- Carries up to 6 A from a clamped wire to a circuit board, in a screw terminal.
- Datum: the board's top face and the screw's axis. The wire enters from the front, 4.2 mm above the board.
- A steel cage passes round the contact: 2.6 mm wide inside, 4.4 long, centred on the axis. Open, its floor is at 2.95 and its roof's underside at 6.65. The wire needs 2.5 mm between floor and contact.
- The screw's end presses on the contact from above. Screwdriver push: 50 N.
- Plastic housing: a slot 3.52 wide and 3 high from the board up, centred 3.8 behind the axis and as thick as the part. The part is pushed in from the board side and must stay. The pocket ends 3.4 in front of the axis.
- Board: 1.6 thick, with a 2 mm hole under the slot; soldered.
- 1.8 million a year.

At 1.8 million a year this is a progressive-die part: half-hard brass strip, one bend, tinned for soldering.

The cage is 3.7 mm high inside and the wire needs 2.5, which leaves 1.2 mm for the strip. At 2.2 mm wide it clears the cage by 0.2 a side, and 6 A gives 2.3 A/mm². The 1.2 mm square tail carries 4.2 A/mm² and comes 1.6 mm through the board.

The leg stands 1 mm behind the cage. That gap takes the bend's 1 mm inner radius, so the bar is flat all along the cage.

Wings 3.6 mm wide fill the housing's slot. A barb on each steps out another 0.15 mm and tapers toward the top: it enters easily and bites on the way back.

The weak spot is the screwdriver's push. 50 N at 3.8 mm bends the leg to 360 MPa, plus 19 in compression, about the yield of half-hard brass. It needs a test.

CAD program (FreeCAD, mm):

```python
"""Contact."""

import math

import FreeCAD as App
import Part
from FreeCAD import Vector

PORT_Z = 5.8
PCB = 1.6
ENTRY_Z = PORT_Z - PCB
CAGE_L = 4.4
CAGE_T = 0.7
CAGE_R = 0.35
OPENING = 2.5
CONTACT_T, CONTACT_W, CONTACT_R, TAIL_W, TAIL_L = 1.2, 2.2, 1, 1.2, 3.2
WING_W, WING_H, WING_BARB = 3.6, 3, 0.15
CONTACT_Z = ENTRY_Z + OPENING / 2
CONTACT_TIP = CAGE_L / 2 + CAGE_R + CAGE_T
CONTACT_TOP, TAIL_Y = CONTACT_Z + CONTACT_T, -CAGE_L / 2 - CONTACT_R - CONTACT_T / 2
WING_EDGE = [(WING_W / 2, 0), (WING_W / 2, WING_H / 3), (WING_W / 2 + WING_BARB, WING_H / 3), (WING_W / 2 - WING_BARB, WING_H)]  # barb and lead-in

back, front = TAIL_Y - CONTACT_T / 2, TAIL_Y + CONTACT_T / 2

# bent strip, drawn on its -x side; both bend arcs share one centre
bend_y, bend_z = front + CONTACT_R, CONTACT_Z - CONTACT_R


def side_point(y, z):
    return Vector(-CONTACT_W / 2, y, z)


def bend_arc(radius):
    d = radius * math.sqrt(0.5)
    return Part.Arc(
        side_point(bend_y - radius, bend_z),
        side_point(bend_y - d, bend_z + d),
        side_point(bend_y, bend_z + radius),
    ).toShape()


tail_end = Part.makePolygon([side_point(back, bend_z), side_point(back, 0), side_point(front, 0), side_point(front, bend_z)])
tip_end = Part.makePolygon([
    side_point(bend_y, CONTACT_Z),
    side_point(CONTACT_TIP, CONTACT_Z),
    side_point(CONTACT_TIP, CONTACT_TOP),
    side_point(bend_y, CONTACT_TOP),
])
side = Part.Wire(tail_end.Edges + [bend_arc(CONTACT_R)] + tip_end.Edges + [bend_arc(CONTACT_R + CONTACT_T)])
strip = Part.Face(side).extrude(Vector(CONTACT_W, 0, 0))

outline = WING_EDGE + [(-x, z) for x, z in WING_EDGE[::-1]]
points = [Vector(x, back, z) for x, z in outline]
wings = Part.Face(Part.makePolygon(points + points[:1])).extrude(Vector(0, CONTACT_T, 0))

tail = Part.makeBox(TAIL_W, CONTACT_T, 2 * TAIL_L, Vector(-TAIL_W / 2, back, -TAIL_L))

result = strip.multiFuse([wings, tail]).removeSplitter()
Part.show(result)
```
